A camera lift on a sewer crawler is a parallelogram, and this is its lower link, one on each side, 300 a year. Its two pivots are 250 apart. Each takes a plastic bush of 10 outside, 6.5 long under a 1 mm flange.

Origin is the rear pivot, with distances forward and up. The link swings from 1° to 71° above level, in a slot 8.5 wide that also holds the bush's flange. When it is down, a lug on the hull lies under it from 92 to 112 forward, with its top 6 below the pivot. Nothing limits it above.

A 4 mm cable is clipped to the inner face by two M4 screws. Counted back from the front pivot and up from the line through both pivots, they sit at 85 and 4.2, and at 115 and 7.1. The head's weight pushes along each link with up to 200 N. It gets wet and knocked.

A straight link with 3 mm of metal round each bush is 16 deep. Lowered, its underside would be about 6 below the pivot over the lug, so it would touch. I bend the link upward instead, with a knee 105 forward and 14 up, right over the lug.

The knee costs some bending: 200 N × 14 mm = 2.8 N m. On a section of 7 × 16 (299 mm³) that is 9 MPa, so 6061-T6 has plenty left for knocks.

The thickness of 7 gives the 6.5 bush its full seat and still runs free in the slot. The rear end is rounded to 9, the front to 8.

I mill it from plate, tumble the edges and anodise it. The M4 threads go right through, so the same piece serves either side.

CAD program (CadQuery, mm):

```python
"""Lower arm."""

import math
import cadquery as cq

ARM_T = 7
ARM_R = 8
ARM_L = 250
LOWER_KNEE = (105, 14)
BUSH_D = 10
CLIPS = (85, 115)
CLIP_DROP = 4
LOWER_SLOPE = math.degrees(math.atan2(LOWER_KNEE[1], ARM_L - LOWER_KNEE[0]))


def belt(a, b):
    """The plate inside a taut line round the circles a and b (u, v, r)."""
    way = math.atan2(b[1] - a[1], b[0] - a[0])
    spread = math.acos((a[2] - b[2]) / math.dist(a[:2], b[:2]))

    def rim(c, angle):
        return (c[0] + c[2] * math.cos(angle), c[1] + c[2] * math.sin(angle))

    return (
        cq.Workplane("XY")
        .moveTo(*rim(a, way + spread))
        .threePointArc(rim(a, way + math.pi), rim(a, way - spread))
        .lineTo(*rim(b, way - spread))
        .threePointArc(rim(b, way), rim(b, way + spread))
        .close()
        .extrude(ARM_T)
    )


def arm_blank(knee, root_r):
    """An arm with a knee, from its pivot at the origin to its tip at -x."""
    elbow = (-knee[0], knee[1], ARM_R)
    return belt((0, 0, root_r), elbow).union(belt(elbow, (-ARM_L, 0, ARM_R)))


arm = (
    arm_blank(LOWER_KNEE, ARM_R + 1)
    .faces(">Z")
    .workplane(origin=(0, 0, ARM_T))
    .pushPoints([(0, 0), (-ARM_L, 0)])
    .hole(BUSH_D)
    .faces(">Z")
    .workplane(origin=(-ARM_L, 0, ARM_T))
    .transformed(rotate=(0, 0, LOWER_SLOPE))
    .pushPoints([(along, -CLIP_DROP) for along in CLIPS])
    .hole(4)  # M4 for the cable clips
)

result = arm
```
